Our phone stand has to screw on to any camera tripod, and this part receives the tripod's screw: 1/4-20 UNC, at least 5.5 mm deep to ISO 1222. It sits for good in the middle of a moulded plastic foot, mouth down, inside a hub 14.5 mm across. Take the mouth as zero: a socket for a motor shaft begins 7.6 mm above it and needs a plastic floor of its own.

The stand with a phone weighs 0.42 kg. Whoever tightens it by the turning head can't pass 0.12 N m, where the head slips. But many tripods have a knob on the screw, and once the foot's pad is pressed on the tripod, its friction holds the foot. Fingers then put about 0.5 N m into the screw, so that is the twist to resist. It must never turn or pull out, and users will screw it on and off for years. We need 60,000 a year.

A steel screw going in and out for years would wear a plastic thread, so this is a metal insert with the foot moulded round it. Its bore is open at the inner end too, where plastic would run into the thread. So the foot's designer is asked for a mould that holds the nut on a 1/4-20 pin, which reaches 6.5 mm in, flush with the nut's inner end, and is unscrewed afterwards. Free-cutting brass suits turning, knurling and tapping in one chucking.

The length is 6.5 mm. That gives five turns of thread, more than the 5.5 mm asked, and leaves 1.1 mm of plastic under the shaft's socket. The outside is 9 mm across, so the hub keeps 2.7 mm of plastic round it.

Two knurled bands take the twist; plain ones would turn, as the foot's plastic doesn't bond to brass. The knurl is 36 straight flutes, 0.3 mm deep. They are 0.58 mm wide and, over both bands, 3.6 mm long, so 75 mm² of plastic stands in them. 0.5 N m at a radius of 4.5 mm is 111 N, or 1.5 MPa of shear in that plastic. The flutes start 1 mm above the mouth, so that a plain edge closes against the mould. Between the bands runs a groove 1.5 mm wide and 8 mm across. Plastic fills it and locks the nut against pull: at 0.5 N m the screw draws with about 390 N, which is 9 MPa of shear in that ring of plastic, and the foot's ABS bears over 20. Outside the thread's 6.35 mm, 0.8 mm of brass remains. The outer edges have 0.4 mm chamfers, and a small countersink at the mouth leads the screw in.

The model, in CadQuery:

```python
"""Tripod nut."""

import cadquery as cq

NUT_D = 9
NUT_L = 6.5
NUT_GROOVE_D = 8
NUT_CHAMFER, NUT_GROOVE = 0.4, (2.5, 4)
FLUTES, FLUTE_DEPTH, FLUTE_Z = 36, 0.3, 1  # the plain edge below the flutes closes against the foot's mould
TRIPOD_D = 6.35


def turned(points):
    """The solid of revolution of an outline (r, z) about Z."""
    return cq.Workplane("XZ").polyline(points).close().revolve(360, (0, 0, 0), (0, 1, 0))


def nut_blank():
    """The outside of the tripod nut: two knurled bands with a groove between them; its mouth is at z = 0."""
    r, c, (low, high) = NUT_D / 2, NUT_CHAMFER, NUT_GROOVE
    blank = turned([(0, 0), (r - c, 0), (r, c), (r, low), (NUT_GROOVE_D / 2, low), (NUT_GROOVE_D / 2, high), (r, high), (r, NUT_L - c), (r - c, NUT_L), (0, NUT_L)])
    # Straight knurl: 90 degree flutes along both bands
    reach = FLUTE_DEPTH + 0.05
    flute = cq.Workplane("XY").polyline([(0, 0), (reach, -reach), (reach, reach)]).close().extrude(NUT_L).val()
    flutes = (
        cq.Workplane("XY", origin=(0, 0, FLUTE_Z))
        .polarArray(r - FLUTE_DEPTH, 180 / FLUTES, 360, FLUTES)
        .eachpoint(lambda loc: flute.moved(loc), useLocalCoordinates=True)
    )
    return blank.cut(flutes)


result = (
    nut_blank()
    .faces("<Z")
    .workplane(origin=(0, 0, 0))
    .cskHole(TRIPOD_D, TRIPOD_D + 0.4, 90)  # 1/4-20 UNC
)
```
